Please design the seal between an outdoor switch box and its lid. The box hangs on a wind turbine's mast and must reach IP65.

Take the middle of the box's rim as datum. The rim is 134 × 72 mm outside with 6 mm corner radii. Its opening is 126 × 64 mm, with each corner cut off by a 12 mm chamfer and the chamfer's ends rounded to 6 mm; the lid screws stand in the metal left there. They are four M4 screws at 122 × 60 mm.

The lid is a flat 4 mm aluminium plate, held only at those corners and screwed down to a gap of 2 mm. It must stay flat between the screws. Expect rain, sun and -20 to 40 °C. We need 1,500 a year.

The lid is held only at its corners, with up to 122 mm between screws, so a firm rubber would bow it up in the middle and leak there. I use a soft closed-cell sponge, 3 mm thick. Closing the lid to 2 mm squeezes it by a third, which seals with little force.

The outline copies the rim, so the whole 4 mm wall carries sponge and nothing hangs into the box. At the corners the sponge follows the filled metal round the screws. The 4.5 mm holes keep at least 3.4 mm of sponge on their inner side, so water that creeps down a screw is still outside the seal.

A flat ring of one thickness suits a steel-rule die: one stroke cuts outline, opening and holes from foam strip.

The model, in build123d:

```python
"""Lid gasket, drawn free. It lies on the rim's face at z = 0, with the middle of the rim at x = -13, y = 0."""

from build123d import *

CLEAR = {3: 3.4, 4: 4.5, 5: 5.5, 6: 6.6, 8: 9.0, 12: 13.5}  # ISO 273 medium
BOX_L, BOX_W, BOX_H, BOX_X, BOX_WALL = 134, 72, 58, -13, 4
BOX_CORNER, BOX_POST = 6, 12  # each corner is filled for a lid screw
BOX_M = 4
BOX_TAP = 10
GASKET_T = 3


def corners_of(length, width, x=0, z=0):
    return [Vector(x, 0, z) + corner.position for corner in GridLocations(length, width, 2, 2).local_locations]


def facing(points, way):
    """Places at these points on a face that looks up (1) or down (-1)."""
    return [Location(p, (0 if way > 0 else 180, 0, 0)) for p in points]


LID_TAPS = (facing(corners_of(BOX_L - 2 * BOX_CORNER, BOX_W - 2 * BOX_CORNER, BOX_X, BOX_H), 1), BOX_M, BOX_TAP)


def box_opening():
    with BuildSketch() as opening:
        with Locations((BOX_X, 0)):
            Rectangle(BOX_L - 2 * BOX_WALL, BOX_W - 2 * BOX_WALL)
        chamfer(opening.vertices(), BOX_POST)
        fillet(opening.vertices(), BOX_CORNER)
    return opening.sketch


def lid_outline():
    with BuildSketch() as outline:
        with Locations((BOX_X, 0)):
            RectangleRounded(BOX_L, BOX_W, BOX_CORNER)
        with Locations(*(mouth * Pos(0, 0, -BOX_H) for mouth in LID_TAPS[0])):
            Circle(CLEAR[BOX_M] / 2, mode=Mode.SUBTRACT)
    return outline.sketch


outline, opening = lid_outline(), box_opening()
with BuildPart() as part:
    with BuildSketch():
        add(outline)
        add(opening, mode=Mode.SUBTRACT)
    extrude(amount=GASKET_T)

result = part.part
```
